The elbow of a vacuum robot arm turns on two matched angular bearings, 25 x 37 x 7 mm, on a 25 mm post of 304 stainless. Your part keeps their inner rings apart.

From the lower bearing's top face to the upper one's underside it is 21 mm. A second spacer of the same length stands between the outer rings, with a bore of 33.5 mm, and turns round yours. The bearings' preload is right only if the two lengths agree within 0.003 mm. The inner rings may be touched up to a diameter of 28.5 mm.

A nut clamps the whole inner stack with 6.7 kN. The joint works in vacuum at up to 80 °C, and no pocket of air may stay shut in. We build 150 arms a year.

Two lengths that agree within 3 µm can't be turned separately, so this spacer is lapped together with the outer one, and the two stay a pair. It is first turned and parted from tube, nominally 21 mm long.

It is 304 like the post, so both grow alike with heat and the clamping holds. Outside it uses the full 28.5 mm that the inner rings allow. Inside it is 25.1 mm, 0.05 a side off the post, so it slips on freely.

Its ends, less their 0.2 mm chamfers, have about 109 mm² of contact. The nut's 6.7 kN makes 61 MPa there, far below what 304 yields at. The thin gap along the post would hold air between the two clamped faces, so one 2 mm hole through the wall, at mid-height, lets the pump empty it. The ring is passivated.

The model, in OpenSCAD:

```openscad
// Elbow inner spacer. It is lapped to length together with the outer one, and they stay a pair: so the matched bearings keep their preload.

$fn = 96;

SLIP = 0.1;  // the bore's clearance on the post, on the diameter
BURR = 0.2;
VENT_D = 2;  // lets the pump empty the gap behind a spacer
B6805_BORE = 25;
B6805_WIDTH = 7;
B6805_SHOULDER = 28.5;  // bears on the inner ring
ELBOW_BEARING_ZS = [541, 569];
ELBOW_SPACER_H = ELBOW_BEARING_ZS[1] - ELBOW_BEARING_ZS[0] - B6805_WIDTH;

d = B6805_SHOULDER;
bore = B6805_BORE + SLIP;
height = ELBOW_SPACER_H;
vented = true;
eps = 0.01;

// The half section of a turned ring, with all its corners broken.
module section(bore, d, height, burr) {
    polygon([
        [bore / 2 + burr, 0],
        [d / 2 - burr, 0],
        [d / 2, burr],
        [d / 2, height - burr],
        [d / 2 - burr, height],
        [bore / 2 + burr, height],
        [bore / 2, height - burr],
        [bore / 2, burr]
    ]);
}

difference() {
    rotate_extrude() section(bore, d, height, BURR);
    if (vented)
        translate([0, 0, height / 2])
            rotate([-90, 0, 0])
                cylinder(d = VENT_D, h = d / 2 + eps);
}
```
